- Holds a drone's satellite antenna and compass, 35 g, up away from the battery leads.
- Datum: bottom of the hole in the mast's foot, 5.1 mm across and 18 mm deep.
- The antenna's boss has a 5.1 mm hole too, which takes 12 mm of the mast; 10 mm of that is below the antenna's underside.
- Battery tops are at 63.5 mm. The antenna's underside must be at least 95 mm higher.
- M3 set screws, both from aft, bear 7 mm from each end of the mast. They must fix the compass heading.
- Rotors hover at 72.5 turns a second; landings reach 3 g.
- Must not be magnetic. 300 a year.

The compass rules out steel, so this is 5 mm aluminium rod in 7075-T6, sawn to 175 mm. That puts the antenna's underside at 173 mm, 109 mm above the batteries.

A set screw on a round rod would let the heading slip. Two flats, 8 mm long and 0.5 mm deep, are centred 7 mm from the ends. Both are milled in one set-up, so they face the same way and carry the foot's heading up to the compass.

A 3 g sideways jolt on the antenna bends the rod with about 0.17 N m, or 14 MPa. With the antenna on top it swings at about 34 Hz, well below the hovering rotors' 72.5 Hz.

The model, in CadQuery:

```python
"""Mast. Set screws on its two flats give the compass its heading."""

import cadquery as cq

MAST_D = 5
MAST_L = 175
MAST_FLAT = (7, 8, 0.5)
MAST_FLATS = (MAST_FLAT[0], MAST_L - MAST_FLAT[0])

flats = (
    cq.Workplane("XY")
    .pushPoints([(0, MAST_D - MAST_FLAT[2], z) for z in MAST_FLATS])
    .box(2 * MAST_D, MAST_D, MAST_FLAT[1])
)

result = cq.Workplane("XY").circle(MAST_D / 2).extrude(MAST_L).cut(flats)
```
